The right-hand skin of a heat sealer for microplates, through which the hot plate is also cleaned. x is from the machine's middle, y back from the front seam, z from the bench.

- Outer face at x 90; top cover starts at z 299.
- Front: a hidden flange has open slots for studs at y 11, z 90, 200 and 286. The panel slides forward into them; no screws may show there.
- Base: underside at z 21, M3 threads at x 81, y 45 and 268. There is mains inside, so 6 mm toothed washers under the heads of these two screws earth the panel to the base.
- Rear wall: outside at y 304, M3 threads at x 82, z 60 and 270.
- A cloth must reach the hot face at z 225, y 17 to 103. Frame parts block the way below z 177.5 and behind y 152.
- A removable cover, centred at y 83, z 200, has a 118 × 53.2 mm locating pad, a hook for an edge at y 19 and a screw at y 157.
- A rear fan at z 255 draws air in past a circuit board at z 115 to 205.
- Fingers stay out; 70% ethanol.
- 1,000 a year.

A large, nearly flat skin with folded edges is a job for laser and brake. I use 1 mm DC01 with powder coat, as the outside is wiped with ethanol. Round the two base screw holes the underside is masked, 8 mm across, so that the toothed washers bite on bare steel; coated there, the panel could be left without an earth.

The folds do the locating:
- A 14 mm rear flange lands on the rear wall and ends the forward slide.
- Two tabs, 22 mm wide, reach under the base to its threads.
- A 6.5 mm fold stiffens the top edge.

The front edge needs no holes, because the studs are welded to its inner face.

The cleaning opening is 128 × 54 mm. It ends 5 mm before the frame at y 152, and its top lies 2 mm above the hot face, so a cloth comes in from below. The cover's pad fits its height with 0.4 mm of play each side. A 4.2 mm hole behind it takes a clinch nut, because 1 mm of sheet is too thin for an M3 thread.

Eighteen slanted slots, 21.5 × 2.4 mm, give about 900 mm² of air inlet at the board's height and stop a finger.

The part in FreeCAD (millimetres):

```python
"""Right panel."""

import FreeCAD as App
import Part
from FreeCAD import Vector

RIGHT = Vector(1, 0, 0)
BACK = Vector(0, 1, 0)
UP = Vector(0, 0, 1)
CLEAR = {2: 2.4, 3: 3.4, 4: 4.5, 5: 5.5}
CLINCH = {3: 4.2, 4: 5.4}

half, depth = 90, 305
skirt_z = 22
seam_z = 298
seam = 0.3
cover_y = 83
cover_z = 200
cover_screw_y = 74
window_size = (128, 54)
vent_y, vent_z, vent_pitch, vent_count = 219, 142, 5.9, 9
skin_t = 1
base_z = 21
tab_screws = [(81, 45), (81, 268)]
rear_edge_screws = [(82, 60), (82, 270)]


def bent(t, start, corner, end):
    """The section of a sheet with one square bend: the points run along its outside, and the inside radius is t."""
    u = (start - corner).normalize()
    v = (end - corner).normalize()
    centre = corner + (u + v) * (2 * t)
    middle = (u + v).normalize()

    def line(a, b):
        return Part.LineSegment(a, b).toShape()

    def arc(a, r, b):
        return Part.Arc(a, centre - middle * r, b).toShape()

    outer_1, outer_2 = centre - v * (2 * t), centre - u * (2 * t)
    inner_1, inner_2 = centre - v * t, centre - u * t
    return Part.Face(Part.Wire([
        line(start, outer_1),
        arc(outer_1, 2 * t, outer_2),
        line(outer_2, end),
        line(end, end + u * t),
        line(end + u * t, inner_2),
        arc(inner_2, t, inner_1),
        line(inner_1, start + v * t),
        line(start + v * t, start),
    ]))


def slot(length, width, t):
    """A slot along y, centred on the origin and cut towards +x."""
    r = width / 2
    a = length / 2 - r
    wire = Part.Wire([
        Part.LineSegment(Vector(0, -a, -r), Vector(0, a, -r)).toShape(),
        Part.Arc(Vector(0, a, -r), Vector(0, a + r, 0), Vector(0, a, r)).toShape(),
        Part.LineSegment(Vector(0, a, r), Vector(0, -a, r)).toShape(),
        Part.Arc(Vector(0, -a, r), Vector(0, -a - r, 0), Vector(0, -a, -r)).toShape(),
    ])
    return Part.Face(wire).extrude(RIGHT * t)


inner, edge = half - skin_t, depth - 3
panel = bent(
    skin_t, Vector(half, seam, skirt_z), Vector(half, seam, seam_z), Vector(half - 6.5, seam, seam_z)
).extrude(BACK * (edge - seam))

# rear flange
z = skirt_z + 2
flange = bent(
    skin_t, Vector(half, edge, z), Vector(half, depth, z), Vector(half - 14, depth, z)
).extrude(UP * (seam_z - skirt_z - 6))

# tabs under the base
tabs = []
for _, y in tab_screws:
    section = bent(
        skin_t,
        Vector(half - 16, y - 11, base_z - skin_t),
        Vector(half, y - 11, base_z - skin_t),
        Vector(half, y - 11, skirt_z + 1),
    )
    tabs.append(section.extrude(BACK * 22))

panel = panel.multiFuse([flange] + tabs).removeSplitter()

width, height = window_size
window = Part.makeBox(skin_t, width, height, Vector(inner, cover_y - width / 2, cover_z - height / 2))
window = window.makeFillet(8, [e for e in window.Edges if e.BoundBox.XLength > skin_t / 2])

cuts = [window]
cuts.append(Part.makeCylinder(CLINCH[3] / 2, skin_t, Vector(inner, cover_y + cover_screw_y, cover_z), RIGHT))
for s in (1, -1):
    vent = slot(21.5, 2.4, skin_t).rotated(Vector(0, 0, 0), RIGHT, s * 48)
    for i in range(vent_count):
        cuts.append(vent.translated(Vector(inner, vent_y + vent_pitch * i, vent_z + s * 11.5)))
for x, y in tab_screws:
    cuts.append(Part.makeCylinder(CLEAR[3] / 2, skin_t, Vector(x, y, base_z), -UP))
for x, z in rear_edge_screws:
    cuts.append(Part.makeCylinder(CLEAR[3] / 2, skin_t, Vector(x, depth, z), -BACK))

result = panel.cut(cuts)
Part.show(result)
```
